A floating ball valve needs a sealing ring on each side of its ball; both are this part.

Measured from the ball's centre along the bore, the ring's pocket is 12.5 across, with its mouth at 4.8 and its floor at 7.2. One pocket is turned upside down during assembly, and the ring must stay in it. The ball is a 14 mm sphere with a bore of 8, cut flat at 5.5 on both ends. The pockets are fixed metal, so nothing adjusts the contact later.

The ring must seal glycol and water at 65 °C, with up to 16 bar across the shut ball, yet let fingers turn it. The flow must not be narrowed. There are 72 in a manifold pair, so 36,000 a year.

Low friction and a tight seal in hot glycol point to PTFE. A plain ring turned from rod is enough.

The outside is 12.6, which is 0.1 over the pocket. The press fit seals behind the ring and holds it when the pocket is upside down. It is 2.6 thick, from the pocket's floor at 7.2 to 4.6, so it stands 0.2 out of the mouth. The bore is drawn at 8, as in the ball, but the press fit closes it to about 7.9, which narrows the flow. It must be turned to 8.2, which leaves about 8.1 in the pocket.

The face is a hollow sphere of radius 6.96 about the ball's centre. With the ball at 7.00, that alone presses each ring by 0.04. The press fit also squeezes the ring in by 0.05 all round, and the sloping face with it, which adds about 0.03. So each ring is pressed by about 0.07, set by the turned sizes alone. That is enough to touch all round only while the errors in the pockets' floors, the rings and the ball add up to less than 0.18 along the bore, so their tolerances must be set within that before the ring is made. The torque needs a test.

At 16 bar the shut ball pushes with about 137 N on a band of 35 mm² (radius 4 to 5.2). That is 3.9 MPa, or 4.0 with the wider bore, which PTFE bears.

CAD program (FreeCAD, mm):

```python
"""Seat."""

import FreeCAD as App
import Part
from FreeCAD import Vector

BORE = 8
BALL_D = 14
SEAT_FRONT = 4.6
SEAT_BACK = 7.2
SEAT_PRELOAD = 0.04
POCKET_D = 12.5
SEAT_D = POCKET_D + 0.1  # pressed in, so that it seals behind and stays in the upturned pocket

front = Vector(0, 0, SEAT_FRONT)
seat = (
    Part.makeCylinder(SEAT_D / 2, SEAT_BACK - SEAT_FRONT, front)
    .cut(Part.makeCylinder(BORE / 2, SEAT_BACK - SEAT_FRONT, front))
    .cut(Part.makeSphere(BALL_D / 2 - SEAT_PRELOAD))
)

result = seat
Part.show(result)
```
